Closing the back of a gearbox's cast-iron housing, this part holds oil at up to 0.2 bar, indoors, level or upright, and carries the motor's 196 N × 186 mm = 36 Nm through its adapter. From the input axis and the gasketed joint, the housing offers a rim of 91 mm radius about the axis and 98 mm about (0, −46), M8 threads at (±58, 58), (±88, −35) and (±57, −114), and slip holes for 6 mm dowels at (0, 84.5) and (0, −136). A 40 mm taper-bearing cup lies at (0, −66), its shim backed 15.95 mm behind the joint against (1.0 − 0.3) × 1.25 = 0.9 kN of thrust from the gears, plus what the taper bearings add under radial load; the adapter seats at 37 mm with an 82 mm pilot, 42 mm long with its nose, and four M6 screws at 45° on 96 mm; an M10x1 plug serves upright mounting; and 3,000 are needed yearly.

Two bores must stay 66 mm apart and in line with the housing, so they are cut in one set-up with the dowel holes. The part is sand-cast in iron, milled, and painted outside. Casting gives the hollow dome and its bosses in one piece. Iron expands with the housing, so the bearings stay in line as the oil warms.

The dome's roof is 7 mm thick. Under the adapter seat the metal would be only 9 mm, and the 18 mm screw drillings would open into the oil. A collar runs 14 mm further in, which keeps those holes blind and gives the pilot 23 mm of bore.

The bearing boss has an 8 mm wall, except toward the pilot bore, where 66 − 41 − 20 = 5 mm remains. A 34 mm recess behind the shim leaves room for a puller.

Dowel holes go through at 5.985 mm, so the pressed dowels shut them against oil.

The model, in FreeCAD:

```python
"""Cover."""

import FreeCAD as App
import Part
from FreeCAD import Vector
from math import asin, cos, degrees, radians, sin, tan

CENTRES = 66
PINION_2_WIDTH = 40
MESH_2_Z = -53
B30203_D, B30203_WIDTH = 40, 13.25
COUNTER_SHIM_WIDTH = 1
DOWEL_TIGHT = 5.985
PLUG_D = 10
PLUG_SPOT = 16
TAP_DRILL, CLEARANCE = {6: 5, 8: 6.8, 10: 9, 12: 10.2}, {6: 6.6, 8: 9}
TAP_L = 16
DRILL_L = 18
LEAD_L, LEAD_ANGLE = 1.5, 30  # at the mouth of each bored seat
CUP_RELIEF_D, RELIEF_H = 34, 2.5  # room behind an outer ring for a puller's claws
RIM_LOBES = [(0, 91), (-46, 98)]
JOINT_Z = -137
TAPER = 1.5
DOME_TAPER = 2
BLEND = 3
WALL = 6
BOSS_WALL = 8
COVER_SCREWS = [(side * x, y) for x, y in [(58, 58), (88, -35), (57, -114)] for side in (1, -1)]
COVER_DOWELS = [(0, 84.5), (0, -136)]
DOME_LOBES = [(0, 71), (-42, 75)]
GASKET_T, COVER_T, DOME_H, COVER_H, SPOT_D, SPOT_H = 0.4, 11, 35, 37, 20, 1.5
COVER_PAD_Y, COVER_PAD_W, COVER_PAD_H = 24, 36, 3  # the rim is thicker between the upper and middle screws
COVER_PORT = (-38, -80)
COVER_Z = JOINT_Z - GASKET_T
NECK_D = 112
PILOT_D = 82
PILOT_L = 23
ADAPTER_PCD = 96
COUNTER_Z, COUNTER_L = MESH_2_Z + PINION_2_WIDTH / 2, 106  # the countershaft's front shoulder, and from there to the rear one
TAPER_PLAY = 0.1
COVER_SEAT_H = COVER_Z - COUNTER_Z + COUNTER_L + B30203_WIDTH + COUNTER_SHIM_WIDTH + TAPER_PLAY
CUP_BOSS_H = 1  # from the cover's joint face to the mouth of its bearing seat
AXIS_HEIGHT = RIM_LOBES[1][1] - RIM_LOBES[1][0]
UP = Vector(0, 0, 1)
FLIP = App.Rotation(Vector(0, 1, 0), 180)


def square(pcd):
    """Four places at 45 degrees on a pitch circle."""
    return [(pcd / 2 * cos(radians(a)), pcd / 2 * sin(radians(a))) for a in range(45, 360, 90)]


def turned(outline):
    """A closed outline revolved about Z."""
    points = [Vector(r, 0, z) for r, z in outline]
    return Part.Face(Part.makePolygon(points + points[:1])).revolve(Vector(0, 0, 0), UP, 360)


def blind_hole(d, length, drill, depth):
    """A tapped or reamed hole along +Z, with its drilling and the drill's point."""
    return turned([(0, 0), (d / 2, 0), (d / 2, length), (drill / 2, length), (drill / 2, depth), (0, depth + drill / 2 * tan(radians(20)))])


def tapped(d):
    return blind_hole(d, TAP_L, TAP_DRILL[d], DRILL_L)


def bored(d, mouth, floor):
    """A seat along +Z with its lead-in."""
    return turned([(0, mouth), (d / 2 + LEAD_L * tan(radians(LEAD_ANGLE)), mouth), (d / 2, mouth + LEAD_L), (d / 2, floor), (0, floor)])


def edges_at(shape, z):
    """The edges whose centres lie at this height."""
    return [e for e in shape.Edges if abs(e.CenterOfMass.z - z) < 1e-3]


def egg(out, lobes, z, height, taper):
    """The hull of two circles that stand one under the other, grown by out, and drawn in by the taper as it rises."""
    (y0, r0), (y1, r1) = lobes
    lean = asin((r1 - r0) / (y0 - y1))
    draw = height * tan(radians(taper))

    def flank(grow, level):
        def on(y, r, side):
            return Vector(side * (r + grow) * cos(lean), y + (r + grow) * sin(lean), level)

        points = [Vector(0, y0, level), on(y0, r0, -1), on(y1, r1, -1), Vector(0, y1, level), on(y1, r1, 1), on(y0, r0, 1)]
        return Part.makePolygon(points + points[:1])

    # a sector of a cone at each end, and the flat flanks between them
    middle = Part.makeLoft([flank(out, z), flank(out - draw, z + height)], True, True)
    ends = []
    for y, r, start, sweep in (
        (y0, r0, degrees(lean), 180 - 2 * degrees(lean)),
        (y1, r1, 180 - degrees(lean), 180 + 2 * degrees(lean)),
    ):
        centre = Vector(0, y, z)
        end = Part.makeCone(r + out, r + out - draw, height, centre, UP, sweep)
        end.rotate(centre, UP, start)
        ends.append(end)
    return middle.multiFuse(ends).removeSplitter()


def cover_form(rim_t):
    """A rim of this thickness, with the dome."""
    rim = egg(0, RIM_LOBES, 0, rim_t, TAPER)
    rim = rim.makeFillet(2, edges_at(rim, rim_t))
    dome = egg(0, DOME_LOBES, COVER_T, DOME_H - COVER_T, DOME_TAPER)
    dome = dome.makeFillet(8, edges_at(dome, DOME_H))
    form = rim.fuse(dome).removeSplitter()
    # the foot of the dome, inside the rim's own edge
    foot = [e for e in edges_at(form, rim_t) if all(abs(v.X) < DOME_LOBES[1][1] for v in e.Vertexes)]
    return form.makeFillet(BLEND, foot)


def cover_outside():
    """The cover's outside. Z runs from the joint toward the motor."""
    low, high = COVER_PAD_H + COVER_T / 2, COVER_PAD_H + COVER_T * 3 / 2
    wide, narrow = (COVER_PAD_W + COVER_T) / 2, (COVER_PAD_W - COVER_T) / 2
    points = [
        Vector(-AXIS_HEIGHT, COVER_PAD_Y + y, z)
        for y, z in [(-wide, low), (wide, low), (narrow, high), (-narrow, high), (-wide, low)]
    ]
    pad = Part.Face(Part.makePolygon(points)).extrude(Vector(2 * AXIS_HEIGHT, 0, 0))
    pad = pad.common(cover_form(COVER_T + COVER_PAD_H))
    outside = cover_form(COVER_T).fuse(pad).removeSplitter()
    for (x, y), foot in (((0, 0), NECK_D / 2 + 0.1), (COVER_PORT, PLUG_SPOT / 2 + 1)):
        boss = turned([(0, DOME_H - 1), (foot + BLEND, DOME_H), (foot, DOME_H), (foot - (COVER_H - DOME_H) / 20, COVER_H), (0, COVER_H)])
        root = [e for e in boss.Edges if isinstance(e.Curve, Part.Circle) and abs(e.Curve.Radius - foot) < 1e-3]
        boss = boss.makeFillet(2, root)
        boss.translate(Vector(x, y, 0))
        outside = outside.fuse(boss).removeSplitter()
    return outside


def cover_room():
    """The hollow round the cover's two bosses, as cored."""
    top = DOME_H - WALL - 1
    room = egg(-WALL, DOME_LOBES, -BLEND, top + BLEND, DOME_TAPER)
    # each boss has its seam turned toward the other
    neck = Part.makeCone(NECK_D / 2 - 2, NECK_D / 2 - 1, PILOT_L, Vector(0, 0, COVER_H - PILOT_L))
    neck.rotate(Vector(0, 0, 0), UP, -90)
    cup = Part.makeCone(B30203_D / 2 + BOSS_WALL, B30203_D / 2 + BOSS_WALL + 1.5, DOME_H, Vector(0, -CENTRES, CUP_BOSS_H))
    cup.rotate(Vector(0, -CENTRES, 0), UP, 90)
    room = room.cut(neck).cut(cup)
    return room.makeFillet(BLEND, edges_at(room, top))


cover = cover_outside().cut(cover_room())

cuts = [bored(PILOT_D, -COVER_H, 0).transformed(App.Placement(Vector(0, 0, 0), FLIP).toMatrix())]
cuts.append(bored(B30203_D, CUP_BOSS_H, COVER_SEAT_H).translated(Vector(0, -CENTRES, 0)))
cuts.append(Part.makeCylinder(CUP_RELIEF_D / 2, RELIEF_H, Vector(0, -CENTRES, COVER_SEAT_H)))
cuts.append(Part.makeCylinder(PLUG_D / 2, COVER_H + 2, Vector(*COVER_PORT, -1)))
for x, y in COVER_SCREWS:
    cuts.append(Part.makeCylinder(CLEARANCE[8] / 2, DOME_H, Vector(x, y, -1)))
    cuts.append(Part.makeCylinder(SPOT_D / 2, DOME_H - COVER_T + SPOT_H, Vector(x, y, COVER_T - SPOT_H)))
for x, y in COVER_DOWELS:
    cuts.append(Part.makeCylinder(DOWEL_TIGHT / 2, COVER_H + 2, Vector(x, y, -1)))  # the pressed dowels shut their holes against oil
for x, y in square(ADAPTER_PCD):
    cuts.append(tapped(6).transformed(App.Placement(Vector(x, y, COVER_H), FLIP).toMatrix()))
for tool in cuts:
    cover = cover.cut(tool)

result = cover.removeSplitter()
Part.show(result)
```
